- Joins two battery packs to four motor leads in a drone's rear bay; one for plus, one for minus.
- Supply 68.4 V, 78 V when full. Loaded hover takes 165 A in all: about 82 A from each pack, 41 A to each motor.
- Leads end in lugs 11 mm wide with M5 holes. From the middle, motors at ±76 and ±123 mm, electronics feeds at ±38, front pack at +103. The rear pack joins at -16 on the plus side and at +16 on the minus side.
- It stands on two insulating posts, 16 mm across, with M5 threads at ±57 mm.
- Mechanics work nearby with steel tools; the air can be damp.
- Lugs must come off from above, with nothing to hold underneath.
- 400 a year.

Nothing may be held from below, so the bar itself carries the threads. At 5 mm thick it gives an M5 screw a full diameter of thread.

Copper 12 mm wide is a little more than a lug. The narrowest section, at a post hole, is 6.5 x 5 = 32.5 mm². The packs join near the motors they feed, so about 82 A passes there: 2.5 A/mm², which stays cool.

Plus and minus differ only in which side the rear pack joins. Nine threads, at ±38, ±76, ±103, ±123 and -16 mm, serve both: turned end for end, the plus bar becomes the minus bar, and there is one spare to stock. The post holes are 5.5 mm clearance.

The outline, 262 mm long with rounded corners, is laser-cut, then drilled and tapped. Tin keeps the contacts from tarnishing, and epoxy powder insulates the rest. That doesn't make a dropped spanner safe: the lugs and their screw heads stay bare and stand above the powder, and steel across plus and minus shorts the packs. Both packs must be out before the bay is opened.

The model, in FreeCAD:

```python
"""Bus bar."""

import FreeCAD as App
import Part
from FreeCAD import Vector

CLEAR = {3: 3.4, 4: 4.5, 5: 5.5, 6: 6.6}
SOCKET_POLE = 16  # plus and minus from the middle
BUS_L, BUS_W, BUS_T = 262, 12, 5
BUS_POST_X = 57
BUS_TAPS = {"front": 123, "rear": 76, "front pack": 103, "rear pack": -SOCKET_POLE, "module": 38}
Z = Vector(0, 0, 1)


def drill(shape, places, way, diameter, depth):
    """Holes from each place along way, in the given shape."""
    return shape.cut([Part.makeCylinder(diameter / 2, depth, Vector(*place), way) for place in places])


def bus_holes():
    """Tapped holes for the lugs, along the bar."""
    return sorted({*BUS_TAPS.values(), *[-x for use, x in BUS_TAPS.items() if use != "rear pack"]})


bar = Part.makeBox(BUS_L, BUS_W, BUS_T, Vector(-BUS_L / 2, -BUS_W / 2, 0))
bar = bar.makeFillet(3, [e for e in bar.Edges if e.BoundBox.ZLength > BUS_T / 2])
bar = drill(bar, [(x, 0, 0) for x in bus_holes()], Z, 5, BUS_T)
bar = drill(bar, [(side * BUS_POST_X, 0, 0) for side in (-1, 1)], Z, CLEAR[5], BUS_T)

result = bar
Part.show(result)
```
